Five supports stand on the 3 mm steel floor of a lapping machine's coolant tray and carry a plate over which the work slides to the wheel. Each takes a levelling jack from above: an M16 stem 26 mm long under a 24 mm body, whose underside starts 147.3 mm above the floor and must be able to sink 5 mm as the wheel wears. At the tightest place a splash wall stands 21 mm from the support's axis; coolant wets everything, a person may lean on the plate with 500 N (assumed), and 200 supports are needed a year.

The jack sets the height. At its lowest its body is 142.3 mm above the floor, so the post is 142 mm high and the full 5 mm of adjustment remains.

It is a sawn length of 30 mm round S235 bar, tapped M16 from the top. The hole is 32 mm deep, because the stem reaches about 26 mm into it when the jack is right down. The bar leaves 7 mm of steel round the thread and 6 mm of air to the splash wall. Strength does not decide the diameter: 500 N on the 506 mm² round the thread is 1 MPa.

The plain foot is welded to the tray. A screw from below would need a hole through a floor that has to hold coolant. The post is powder coated together with the tray, with a plug in its thread, because powder there would jam the jack.

CAD program (OpenSCAD, mm):

```openscad
// Bridge post.

$fn = 96;

BRIDGE_POST_H = 142;
JACK_THREAD = 16;
JACK_STEM = 26;
POST_D = 30;
eps = 0.01;

difference() {
    cylinder(d = POST_D, h = BRIDGE_POST_H);
    translate([0, 0, BRIDGE_POST_H - JACK_STEM - 6])
        cylinder(d = JACK_THREAD, h = JACK_STEM + 6 + eps);
}
```
